A bundle of eight thin cores, 3.3 mm across in all, and a soft 2.5 mm liquid tube run side by side up a groove in the moving carriage. Something has to keep them in it.

The groove is 6.5 wide and 4 deep, in the flat rear face of an aluminium plate. On either side of its centreline, 7.5 mm away, is an M3 thread. A fixed bar passes 10 mm behind that face, and at one end of the travel the strap's end also comes level with the block of a belt idler, only 5 mm behind the face. The carriage runs past them at up to 400 mm/s, so strap and screw heads together must stay well inside both gaps. The tube must not be pinched, and no edge may cut into it. The pull from the cables is only a few newtons. Thirty are needed a year.

Bundle and tube are both thinner than the groove is deep, so a flat strip across it holds them in without squeezing the tube. No bend is needed.

The strip is 22 x 8 mm, laser-cut from 1.5 mm 304 and tumbled, which takes the sharpness off the edges that the tube may touch. Two 3.4 holes at 7.5 from the middle match the threads and leave 1.8 mm of metal at each end. The corners have a radius of 2.

With low button heads, 1.65 high, it stands 3.2 mm proud of the plate, so nearly 7 mm remain to the fixed bar and 1.85 mm to the idler's block, which is enough for a carriage guided on a rail. At a few newtons the thickness is chosen for handling, not for strength.

The part in CadQuery (millimetres):

```python
"""Cable strap. Keeps the bundled trunk and the feed line in the X carriage's groove."""

import cadquery as cq


def pair(half):
    return (-half, half)


CLEAR = {2: 2.4, 3: 3.4, 4: 4.5, 5: 5.5, 6: 6.6}
SHEET = 1.5
STRAP_SIZE = (22, 8)
STRAP_HOLES = [(x, 0) for x in pair(7.5)]


strap = (
    cq.Workplane("XY")
    .rect(*STRAP_SIZE)
    .extrude(SHEET)
    .edges("|Z")
    .fillet(2)
    .faces(">Z")
    .workplane(origin=(0, 0, SHEET))
    .pushPoints(STRAP_HOLES)
    .hole(CLEAR[3])
)

result = strap
```
